A quadcopter of 0.57 kg lands on four feet, one under each rotor arm. Design the foot.

- It sits on the arm's flat underside, on a strip 14 mm wide and 25 mm long on its middle line. On the front arms the body's floor cuts off the strip's inner end aslant and leaves 21.3 mm near the front edge.
- A cable tie, 3.6 mm wide and 1 mm thick, is drawn round arm and foot, 7 mm from the strip's outer end. It must not touch the ground.
- The body's floor hangs 2.5 mm below the arm's underside and has to stay clear of a flat surface.
- Hard landings: ten times the craft's weight, shared by four feet, on asphalt or hall floors.
- The foot should stay on when the tie is cut for a repair.
- 8,000 a year; a small tool is affordable.

The floor needs more than 2.5 mm, so the skid is 3.5 mm thick and leaves 1 mm of air. EPDM suits outdoor use and spares hall floors. At 8,000 a year a small two-plate compression mould pays; it parts on the flat back, where adhesive tape is laid afterwards to hold the skid without the tie. Tape grips bare EPDM poorly, so the back is first cleaned of release agent and coated with a primer made for this rubber.

The skid is as wide as the arm, 14 mm, and 21 mm long, so that it clears the floor on the front arms too. A hard landing puts 14 N on each, which over roughly 100 mm² of sole is only 0.14 MPa.

A groove 4.2 mm wide and 1.5 mm deep crosses the sole for the tie, which then lies 0.5 mm above the ground. It is 3.5 mm off the middle, to meet the tie's place on the arm. The sole's edge is rounded to 2.5 mm, so that it slides over small steps and leaves the mould easily.

CAD program (CadQuery, mm):

```python
"""Skid. Its sole lies on z = 0, and x points outward along the arm.

The origin is at the skid's middle, 10.5 mm from the strip's outer end. SKID_AT and TIE_AT count from the rotor's axis.
"""

import cadquery as cq

SKID_AT, SKID_L, SKID_T, SKID_R, SKID_EDGE_R = -53.5, 21, 3.5, 4, 2.5
SKID_GROOVE_W, SKID_GROOVE_DEEP = 4.2, 1.5  # keeps the arm's tie off the ground
ARM_HALF = 7
TIE_AT = -50

groove = (
    cq.Workplane("XY")
    .box(SKID_GROOVE_W, 2 * ARM_HALF, 2 * SKID_GROOVE_DEEP)
    .edges("|Y")
    .fillet(0.3)
    .translate((TIE_AT - SKID_AT, 0, 0))
)

skid = (
    cq.Workplane("XY")
    .box(SKID_L, 2 * ARM_HALF, SKID_T, centered=(True, True, False))
    .edges("|Z")
    .fillet(SKID_R)
    .faces("<Z")
    .edges()
    .fillet(SKID_EDGE_R)
    .cut(groove)
)

result = skid
```
